A milling spindle is held still by a thumb-operated pin while its collet nut is tightened to 12 N m. The pin needs something on the spindle to engage. The same part must keep the front bearings pushed together. x is in mm, rearward from the motor's front face.

- Spindle: 15.008 journal up to x = 32.3; then 14.6 diameter with two flats 12.4 apart, x = 33 to 39.
- Second front bearing's inner ring: 20.4 outside, to be held at x = 26.95.
- Pin: 8 diameter head, moving radially at x = 35. Released, its tip stands at radius 14.0. It should clear by 0.5 and engage by at least 2.5.
- The user should find the lock within a quarter turn.
- Room: radius 11.6 between x = 27 and 29.2 (circlip), radius 17 from x = 30.5; the fan begins at x = 40.
- The part spins at up to 25,000 rpm.
- Yearly need: 20,000.

Four notches, 90 degrees apart, let the pin drop in within a quarter turn. The disc is 27 mm across, which clears the released pin by 0.5 mm. The notch floors lie at radius 10.8, so the pin goes 2.7 mm below the rim, measured on its axis. At the flanks, 4.2 mm to the side, the rim has fallen to radius 12.8, so they are only 2.0 mm deep. The pin bears only there, so the part as drawn misses the 2.5 mm of engagement. The notch floors must go down to radius 10.3, which gives 12.8 - 10.3 = 2.5 mm. The pin then travels 3.7 mm instead of 3.2, which its button and spring must allow. The hub must shrink to 18.5 mm across, so that the press tool keeps its 1 mm wall between hub and notch. The notches are 8.4 mm wide, 0.2 mm more than the head on each side.

At 12 N m the pin pushes on a notch's flank with about 12,000 / 12.0 = 1,000 N. The disc is 8 mm thick, as wide as the pin's head, and is hardened.

Two flats, 12.5 mm apart, carry this torque to the spindle, so the press fit does not have to. The fit has another task: a 19.5 mm hub reaches forward and holds the bearing's inner ring. Its 14.988 mm bore is 0.02 mm tighter than the journal. How firmly it stays is to be tested.

Notches, flats and hub all run along the axis, so powder pressing forms them directly. After sintering and hardening only the hub's bore and front face are ground, in one clamping, so that the face sits square on the bearing's ring.

CAD program (OpenSCAD, mm):

```openscad
// Lock disc.

$fn = 96;
eps = 0.01;

SEAT_FIT = 0.008;
STEEL_FIT = 0.02;
HOLDER_END = 39;
FLATS_D = 14.6;
HOLDER_AF = 12.4;
FLATS_X = 33;
FRONT_BEARING = [15, 20.4, 32, 9];
BEARING_X = 4;
SPACER_L = 5;
PRELOAD = 0.1;  // the inner spacer is picked shorter by the pair's measured end play and 0.02
INNER_SPACER = [SPACER_L - PRELOAD, 19.5, 15.05];
JOURNAL_D = FRONT_BEARING[0];
PAIR_END = BEARING_X + 2 * FRONT_BEARING[3] + SPACER_L;
HUB_X = PAIR_END - PRELOAD / 2;
LOCK_ANGLE = 230;
DISC_D = 27;
DISC_T = 8;
NOTCH_R = 10.8;
NOTCH_W = 8.4;
NOTCH_FILLET = 0.5;
DISC_BORE = JOURNAL_D + SEAT_FIT - STEEL_FIT;
DISC_STEP = FLATS_X + 0.5;

// Places a sketch in (y, z), square to the spindle, with its height along +X.
module across(x) {
    translate([x, 0, 0]) rotate([90, 0, 90]) children();
}

module notch() {
    translate([NOTCH_FILLET, NOTCH_FILLET - NOTCH_W / 2])
        offset(r = NOTCH_FILLET)
            square([DISC_D - 2 * NOTCH_FILLET, NOTCH_W - 2 * NOTCH_FILLET]);
}

module notched_disc() {
    difference() {
        circle(d = DISC_D);
        for (i = [0:3])
            rotate(LOCK_ANGLE + i * 90) translate([NOTCH_R, 0]) notch();
    }
}

module flats() {
    intersection() {
        circle(r = FLATS_D / 2 + 0.1);
        square([DISC_D, HOLDER_AF + 0.1], center = true);
    }
}

difference() {
    union() {
        across(HOLDER_END - DISC_T) linear_extrude(DISC_T) notched_disc();
        // pressed home, the hub closes the inner rings on their spacer
        across(HUB_X) cylinder(h = HOLDER_END - HUB_X, d = INNER_SPACER[1]);
    }
    across(HOLDER_END - DISC_T) linear_extrude(DISC_T + eps) flats();
    across(HUB_X - eps) cylinder(h = DISC_STEP - HUB_X + eps, d = DISC_BORE);
}
```
